A hinged furnace lid consists of a ceramic fibre liner in a casing, with a ring that holds the liner in from below. Design the casing. Heights are from the lid's underside.

- Liner: 112.2 mm across, top at 41.5 mm with its edge rounded to 3 mm, and a central 10 mm hole for fumes.
- Ring: 1 mm thick, 116.8 mm inside, with a 2 mm inside corner radius. Its skirt goes outside the casing, up to 13 mm. It has three 3.2 mm holes at 8 mm height, 30°, 150° and 270° from the front towards the right, for 2.9 mm tapping screws.
- Hinge bracket: 39 mm wide, joined to the rear between 17 and 36 mm; it needs a straight wall.
- Knob rod: 8 mm, joined at the right, 22 mm up. The hand lifts with 5 N, 62 mm out from the wall.
- Expected heat: 310 °C.
- Volume: 3,000 a year.

Round, closed at the top and open below, the casing is a natural shape to spin from one steel disc, without a seam. Silicone paint suits the heat.

The cup is 116 mm outside with a 1.5 mm wall, so the liner has 0.4 mm a side and so has the ring's skirt. Its inside corner radius is 3 mm. That matches the liner's edge, and at twice the thickness it spins well. The outer wall stays straight up to 38.5 mm, above the hinge bracket.

The cup is 40 mm high and ends 3 mm above the lid's underside. At 42 mm, its edge would ride on the ring's inside corner and keep the ring from seating.

The rod is welded on. A lift of 5 N at 62 mm puts only 310 N·mm on the wall there.

Three 2.3 mm pilot holes let the tapping screws cut their thread in the wall. A 10 mm hole in the top continues the liner's vent.

The model, in FreeCAD:

```python
"""Lid cup."""

import FreeCAD as App
import Part
from FreeCAD import Vector

RING_R = 2
PILOT = {2.9: 2.3, 3.5: 2.7}  # for tapping screws
LID_D = 116
LID_H = 43
LID_T = 1.5
LID_R = 3
LID_VENT = 10
LID_RING_T = 1
LID_SCREWS = (30, 150, 270)
LID_SCREW_Z = 8


def radial(angle, r, z, d, depth):
    """A drill into a cylinder from outside; the angle counts from the front."""
    over = 1  # starts clear of the surface
    drill = Part.makeCylinder(d / 2, depth + over, Vector(0, -r - over, z), Vector(0, 1, 0))
    return drill.rotated(Vector(0, 0, 0), Vector(0, 0, 1), angle)


def rounded(radius, bottom, top, r):
    """An upright cylinder with a rounded top edge."""
    body = Part.makeCylinder(radius, top - bottom, Vector(0, 0, bottom))
    rim = max(body.Edges, key=lambda e: e.CenterOfMass.z)
    return body.makeFillet(r, [rim])


def cap(d, height, t, r, hole):
    """A spun cap: its top lies on z = 0, its skirt hangs down."""
    outside = rounded(d / 2, -height, 0, r + t)
    inside = rounded(d / 2 - t, -height, -t, r)
    vent = Part.makeCylinder(hole / 2, 3 * t, Vector(0, 0, -2 * t))
    return outside.cut(inside).cut(vent)


CUP_H = LID_H - LID_RING_T - RING_R
CUP_HOLES = [
    radial(a, LID_D / 2, LID_SCREW_Z - LID_H, PILOT[2.9], 2 * LID_T) for a in LID_SCREWS
]

cup = cap(LID_D, CUP_H, LID_T, LID_R, LID_VENT)
cup = cup.cut(CUP_HOLES)

result = cup
Part.show(result)
```
